Thin carbon rods, bowed between three posts, form a guard ring round a helicopter's rotors, and this part holds two rod ends on top of a post. Take the post's axis and the rods' level plane as datum. The post is a 6 mm tube that ends 3 mm below the plane and has a 2.4 mm hole 7 mm below it, on the side toward the mast. The rods are 2 mm thick, end 2 mm from the post's axis, and leave to left and right, each 97.35 degrees from the outward direction. Each tries to straighten with about 0.26 N m. The ring must lift off whole for repairs, and 120 caps are needed a year.

The rods' pull to straighten never lets up, so the ferrules need low stress. At 6.4 mm in diameter, 0.26 N m bends a ferrule with about 10 MPa, a quarter of what sintered PA12 stands. The two rods turn the cap in opposite senses, so little of this reaches the post.

Each ferrule is 15 mm long and follows its rod's own angle. A rod sits 13 mm deep in a 2.2 mm bore. A 1.5 mm hole underneath lets epoxy in until it shows at the mouth, so the bond is filled from there to the mouth.

The post's socket is 8 mm deep. A lug toward the mast has a pilot hole for one thread-forming screw, which enters the hole in the post. With the screws of all three caps out, the ring lifts off whole.

The part in OpenSCAD (millimetres):

```openscad
// Post cap.

$fn = 96;

ARM_Z = 272;
RING_Z = 340;
REACH = 365;  // mast to post
SLIP = 0.2;  // play of a sintered socket on what it takes
LEAD_IN = 0.3;
PILOT_D = 1.7;
POST_D = 6;
POST_START = 7;
POST_L = 58;
POST_BOSS_D = 8.6;
POST_CAP_L = 11;
// a screw in each cap stands in a hole of its post, so the guard ring lifts off whole
POST_SCREW_DROP = 7;
POST_LUG_R = 8;
// straight carbon rods, bowed and bonded 13 deep in the ferrules
GUARD_D = 2;
GUARD_R = 392;
GUARD_GAP = 2;
FERRULE_D = 6.4;
FERRULE_L = 15;
// under each ferrule: it is filled here until epoxy shows at the mouth
EPOXY_HOLE_D = 1.5;
EPOXY_HOLE_R = 7;
GUARD_CHORD = REACH * sqrt(3);
GUARD_SPAN = 2 * asin(GUARD_CHORD / 2 / GUARD_R);  // from post to post

kink = 60 - GUARD_SPAN / 2 + FERRULE_L / 2 / GUARD_R * 180 / PI;
seat = RING_Z - ARM_Z - POST_START - POST_L;
boss = POST_CAP_L;
boss_top = FERRULE_D / 2 + 1;
boss_fillet = 0.8;
eps = 0.01;

// The lead-in chamfer of a hole that starts at the origin and goes up.
module mouth(d, size = LEAD_IN) {
    translate([0, 0, -eps])
        cylinder(r1 = d / 2 + size + eps, r2 = d / 2 - eps, h = size + 2 * eps);
}

// A sintered socket for a tube or rod of diameter d, with its lead-in.
module socket_for(d, depth) {
    translate([0, 0, -eps])
        cylinder(d = d + SLIP, h = depth + eps);
    mouth(d + SLIP);
}

module post_boss() {
    r = POST_BOSS_D / 2;
    rotate_extrude()
        polygon(concat(
            [[0, -boss], [r, -boss]],
            [for (a = [0:5:90])
                [r - boss_fillet + boss_fillet * cos(a),
                 boss_top - boss_fillet + boss_fillet * sin(a)]],
            [[0, boss_top]]
        ));
}

difference() {
    union() {
        post_boss();
        translate([0, 0, -POST_SCREW_DROP])
            rotate([0, -90, 0])
                cylinder(d = 5.4, h = POST_LUG_R);
        for (side = [-1, 1])
            rotate([0, 90, side * (90 + kink)])
                cylinder(d = FERRULE_D, h = FERRULE_L);
    }

    translate([0, 0, -POST_SCREW_DROP])
        rotate([0, -90, 0])
            cylinder(d = PILOT_D, h = POST_LUG_R + eps);

    for (side = [-1, 1])
        rotate([0, 0, side * (90 + kink)]) {
            translate([FERRULE_L, 0, 0])
                rotate([0, -90, 0])
                    socket_for(GUARD_D, FERRULE_L - GUARD_GAP + 0.5);
            translate([EPOXY_HOLE_R, 0, -FERRULE_D])
                cylinder(d = EPOXY_HOLE_D, h = FERRULE_D);
        }

    translate([0, 0, -boss])
        socket_for(POST_D, boss - seat);
}
```
